This magnet body releases a servo motor's spring-applied brake: its coil, a ring 54.8 x 38.2 mm and 16.7 long, pulls a steel armature across 0.2 to 0.4 mm of air against six springs of 46 N, each 5.4 across and 16.2 long when fitted with 0.2 of air. In mm from the shaft axis, the springs sit at 31.5 radius, 22° to each side of 30°, 150° and 270°, and M4 screws at those three angles hold the brake's other plates in front and a bearing wall behind, passing on 6.3 Nm. The wall has a 43.9 pilot 1.5 high and a window 18.8 wide, from 24.6 to 35.2 above the axis, for the socket on the coil's leads, whose 3.9 tail is glued into the body 25.2 above the axis, a 17.8 shaft passes through, a lead duct 18 wide runs 30.3 above the axis, the surrounding bore is 80.5, and depth is limited to 25; 5,000 a year, hot and dry.

The body has to carry flux well and let go when the current stops, so it is pressed from carbon-free soft iron powder and sintered. Its ring well opens along the pressing direction and is pressed in; the spring pockets are drilled after sintering.

The body is 72 mm across and 24 mm deep. A well from 38 to 55 mm, 17 deep, takes the coil between an inner and an outer pole. The springs and screws share the outer pole, which leaves the inner one whole. Spring pockets are 5.8 mm wide and 16 deep, which gives the fitted length at 0.2 mm of air. They leave 1.1 mm of iron toward the well. Powder does not fill so thin a web 16 deep, as it wants some 1.5 mm, so the pockets are drilled and their floors milled flat.

A flat 29.7 mm above the axis passes under the duct with 0.6 mm to spare. Behind, a 44 mm recess, 1.8 deep, centres the body on the pilot. The M4 threads run right through and serve the screws from both ends. The pole faces are ground, since the air gap is so small.

The part in FreeCAD (millimetres):

```python
"""Brake body."""

import math
import FreeCAD as App
import Part
from FreeCAD import Vector

BRAKE_D = 72
BRAKE_FLAT = 29.7
BRAKE_BORE = 22
BRAKE_L = 24
BRAKE_CIRCLE_R = 31.5
BRAKE_ANGLES = (30, 150, 270)
BRAKE_PILOT_D = 44
BRAKE_RECESS_H = 1.8
WELL_IN_D = 38
WELL_OUT_D = 55
WELL_DEPTH = 17
BRAKE_LEAD_HOLE_D, BRAKE_LEAD_Y = 4, 25.2
SPRING_SPREAD = 22
SPRING_POCKET_D, SPRING_POCKET_L = 5.8, 16


def polar(r, angle):
    return r * math.cos(math.radians(angle)), r * math.sin(math.radians(angle))


BRAKE_SCREWS = [polar(BRAKE_CIRCLE_R, a) for a in BRAKE_ANGLES]
SPRING_SEATS = [polar(BRAKE_CIRCLE_R, a + side * SPRING_SPREAD) for a in BRAKE_ANGLES for side in (-1, 1)]


def brake_outline(bore):
    """Round, with a flat on top that passes under the lead duct."""
    r, corner = BRAKE_D / 2, 4
    # centre of the right corner's arc, which touches both the flat and the round
    cy = BRAKE_FLAT - corner
    cx = math.sqrt((r - corner) ** 2 - cy ** 2)
    angle = math.degrees(math.atan2(cy, cx))
    mx, my = polar(corner, (angle + 90) / 2)
    tx, ty = polar(r, angle)
    edges = [
        Part.LineSegment(Vector(cx, BRAKE_FLAT, 0), Vector(-cx, BRAKE_FLAT, 0)).toShape(),
        Part.Arc(Vector(-cx, BRAKE_FLAT, 0), Vector(-cx - mx, cy + my, 0), Vector(-tx, ty, 0)).toShape(),
        Part.Arc(Vector(-tx, ty, 0), Vector(0, -r, 0), Vector(tx, ty, 0)).toShape(),
        Part.Arc(Vector(tx, ty, 0), Vector(cx + mx, cy + my, 0), Vector(cx, BRAKE_FLAT, 0)).toShape(),
    ]
    return Part.Face(Part.Wire(edges)).cut(Part.Face(Part.Wire(Part.Circle(Vector(), Vector(0, 0, 1), bore / 2).toShape())))


body = brake_outline(BRAKE_BORE).extrude(Vector(0, 0, BRAKE_L))
well = Part.makeCylinder(WELL_OUT_D / 2, WELL_DEPTH).cut(Part.makeCylinder(WELL_IN_D / 2, WELL_DEPTH))
body = body.cut(well)
body = body.cut(Part.makeCylinder(BRAKE_PILOT_D / 2, BRAKE_RECESS_H, Vector(0, 0, BRAKE_L - BRAKE_RECESS_H)))
for x, y in SPRING_SEATS:
    body = body.cut(Part.makeCylinder(SPRING_POCKET_D / 2, SPRING_POCKET_L, Vector(x, y, 0)))
for x, y in BRAKE_SCREWS:
    body = body.cut(Part.makeCylinder(4 / 2, BRAKE_L, Vector(x, y, 0)))
body = body.cut(Part.makeCylinder(BRAKE_LEAD_HOLE_D / 2, BRAKE_L, Vector(0, BRAKE_LEAD_Y, 0)))

result = body.removeSplitter()
Part.show(result)
```
